A toy bird of 14 g flies at about 4 m/s and will hit people nose first. This part is its beak and takes the hit.

Requirements:
- Sits on a flat oval face of the foam head, 9.6 mm wide and 10.2 mm high, that looks forward and 43° down. The outline should run on from the head without a step.
- A spigot stands in the middle of that face: an oval 7.2 mm wide and 5.6 mm high at its root, 2.5 mm long, narrowing by 20° on each side. The beak fits over it.
- It must look like a beak, with its tip bent down, and must always sit the right way up.
- Impact energy is about 0.11 J. No hard or sharp point.
- 200,000 a year, for a cheap toy.

The beak has to give when it meets a face, so it is EPDM rubber, pressed in a shut mould that parts at the rim.

Its outline starts as the head's own section and shrinks over 9.4 mm to a small rounded tip, which droops 1.7 mm. The socket follows the spigot's oval with 0.05 mm for glue, so the beak can only sit one way or upside down. The oval alone would therefore miss the brief, and the head's outline is a poor guide: upside down, the rim is off it by only about 0.6 mm at most. So the beaks are glued on from a nest shaped to the drooping tip, in a jig that holds the bird's body belly down. A beak turned over has its tip 3.4 mm out of place there and doesn't go in.

The socket is 5.5 mm deep, although the spigot fills only 2.5 mm. The 3 mm hollow in front of it lets the rubber fold before the foam nose takes the full blow. The 20° taper runs on to the socket's floor, so the core that forms it pulls out freely.

The model, in FreeCAD:

```python
"""Beak."""

import math
import FreeCAD as App
import Part
from FreeCAD import Vector

GLUE_PLAY = 0.05
BODY_ROWS = [
    (-32.8, -17.3, -25.9, -24.8, 4.8, 0.27, 5.4, 3.7, 0.5),
    (-28.8, -10.6, -21, -24, 7.6, 0.22, 8.4, 5.4, 1),
    (-21, -5, -15, -24.2, 11.1, 0.19, 12.7, 8, 1),
    (-11, -3.1, -8, -27, 14.1, 0.175, 16.7, 10.7, 1),
    (-1, -3.8, 0, -30.8, 16, 0.185, 19.2, 12.9, 0.65),
    (12, -3.6, 12, -33.6, 15.6, 0.24, 16.2, 11.2, 0.25),
    (27, -3.1, 27, -34.2, 13.2, 0.28, 12.6, 9, 0),
    (38, -3, 38, -33.3, 12.1, 0.3, 11, 7.6, 0),
    (52, -3, 52, -26.3, 10.4, 0.32, 11, 7.2, 0),
    (65, -3, 65, -19, 9.5, 0.34, 11.4, 8.8, 0),
    (72, -3.5, 72, -13.5, 5.8, 0.36, 7, 5, 0),
    (76, -4.3, 76, -9.8, 2.8, 0.38, 3.5, 2.4, 0),
]
BROW_OVERHANG = 1  # the cheek falls in under the ridge
BEAK_ROWS = [(0, 4.8, 0), (2.5, 4, 0.3), (5, 3, 0.7), (7.2, 2, 1.2), (8.7, 1.25, 1.5), (9.25, 0.7, 1.65), (9.4, 0.25, 1.7)]  # along, half width, droop
SPIGOT = (3.6, 2.8)  # this oval also fits upside down; the gluing nest keeps the beak's tip down
SPIGOT_TAPER = 20
BEAK_HOLLOW = 5.5


def tan(degrees):
    return math.tan(math.radians(degrees))


def mirrored(point):
    return Vector(-point.x, point.y, 0)


def bezier(poles):
    curve = Part.BezierCurve()
    curve.setPoles(poles)
    return curve


def point_along(curve, share):
    """The point at a share of the curve's length."""
    return curve.value(curve.parameterAtDistance(share * curve.length()))


def section_edges(row, start, place):
    """Crown and flank of the left half, in the frame of place; they meet in the brow ridge, and begin at x = start."""
    top_y, top_z, keel_y, keel_z, brow, share, cheek, belly, sharp = row
    to_local = place.inverse()
    at = lambda x, down: to_local.multVec(Vector(x, top_y + (keel_y - top_y) * down, top_z + (keel_z - top_z) * down))
    flank = lambda x, down: at(x, share + (1 - share) * down)
    return [bezier([at(start, 0), at(0.4 * brow, 0.02), at((0.98 - 0.28 * sharp) * brow, 0.42 * share), at(brow, share)]),
            bezier([at(brow, share), flank(brow - BROW_OVERHANG * sharp, 0.18), flank(cheek, 0.6), flank(belly, 0.97), at(start, 1)])]


def even(rows, count=30):
    """Rows at even steps, on curves that pass through the given ones and never overshoot them."""
    steps = [math.dist(a[:5], b[:5]) for a, b in zip(rows, rows[1:])]
    rates = [[(v - u) / h for u, v in zip(a, b)] for a, b, h in zip(rows, rows[1:], steps)]
    slopes = [rates[0], *([2 * p * q / (p + q) if p * q > 0 else 0 for p, q in zip(a, b)] for a, b in zip(rates, rates[1:])), rates[-1]]
    out = []
    for i in range(count):
        s, k = i * sum(steps) / (count - 1), 0
        while k < len(steps) - 1 and s > steps[k]:
            s, k = s - steps[k], k + 1
        t, h = s / steps[k], steps[k]
        out.append([(1 + 2 * t) * (1 - t) ** 2 * a + t * (1 - t) ** 2 * h * p + t * t * (3 - 2 * t) * b + t * t * (t - 1) * h * q for a, b, p, q in zip(rows[k], rows[k + 1], slopes[k], slopes[k + 1])])
    return out


def beak_plane():
    """The face that the beak sits on: z runs out toward its tip, y up toward the crown."""
    top_y, top_z, keel_y, keel_z = BODY_ROWS[0][:4]
    x_dir = Vector(1, 0, 0)
    z_dir = Vector(0, keel_z - top_z, top_y - keel_y)
    return App.Placement(Vector(0, (top_y + keel_y) / 2, (top_z + keel_z) / 2), App.Rotation(x_dir, z_dir.cross(x_dir), z_dir, "ZXY"))


def oval_cone(grow, length):
    """The beak's spigot along Z, larger by grow."""
    ovals = []
    for z in (0, length):
        major, minor = (half + grow - z * tan(SPIGOT_TAPER) for half in SPIGOT)
        ovals.append(Part.Wire(Part.Ellipse(Vector(0, 0, z), major, minor).toShape()))
    return Part.makeLoft(ovals, True)


def beak_skin():
    """The head's first section, carried on to a round, drooping tip."""
    left = section_edges(BODY_ROWS[0], 0, beak_plane())
    points = [point_along(left[0], t) for t in (0, 0.5)] + [point_along(left[1], t) for t in (0, 0.25, 0.5, 0.75, 1)]
    points += [mirrored(p) for p in points[-2:0:-1]]
    sections = []
    for along, half, droop in even(BEAK_ROWS, 22):
        curve = Part.BSplineCurve()
        curve.interpolate(Points=[p * (half / BEAK_ROWS[0][1]) + Vector(0, -droop, along) for p in points], PeriodicFlag=True)
        sections.append(Part.Wire(curve.toShape()))
    return Part.makeLoft(sections, True, False, False, 8)


def beak_socket():
    return oval_cone(GLUE_PLAY, BEAK_HOLLOW)


beak = beak_skin().cut(beak_socket())

result = beak
Part.show(result)
```
